A hydraulic valve block stands on the lid of an oil tank, and this part is its seat. The block is 260 × 176 mm at its foot and 75 mm high. M12 × 90 screws go down through it at ±112 mm and ±65 mm from its centre. The lid is 4.76 mm steel sheet and must not be pierced, or dirt and water get into the oil. Block and valves weigh about 39 kg, and their hoses tug and shake as pressures change. The machine works in wet, dirty air. 40 are needed a year.

The lid is too thin to hold an M12 thread, and a hole through it would need a seal. So the threads go into a plate that is welded on top.

The screws stick out of the block by 15 mm. I use 15.88 mm S355 plate, tapped right through. All 15 mm of thread are used, 1.25 times the diameter, and the screw's end stops 0.9 mm short of the lid.

The pad has the block's own outline, 260 × 176 mm, so the block is supported to its edges. The weld runs round the outside and spreads the load over the sheet. Corners of 8 mm radius let it run on without a stop. The plate is cut by laser, then drilled and tapped at four places.

The part in CadQuery (millimetres):

```python
"""Manifold pad."""

import cadquery as cq

T16 = 15.88

MANIFOLD = (260, 176, 75)

result = (
    cq.Workplane("XY")
    .box(MANIFOLD[0], MANIFOLD[1], T16, centered=(True, True, False))
    .edges("|Z")
    .fillet(8)
    .faces(">Z")
    .workplane(origin=(0, 0, T16))
    .rarray(2 * 112, 2 * 65, 2, 2)
    .hole(12)
)
```
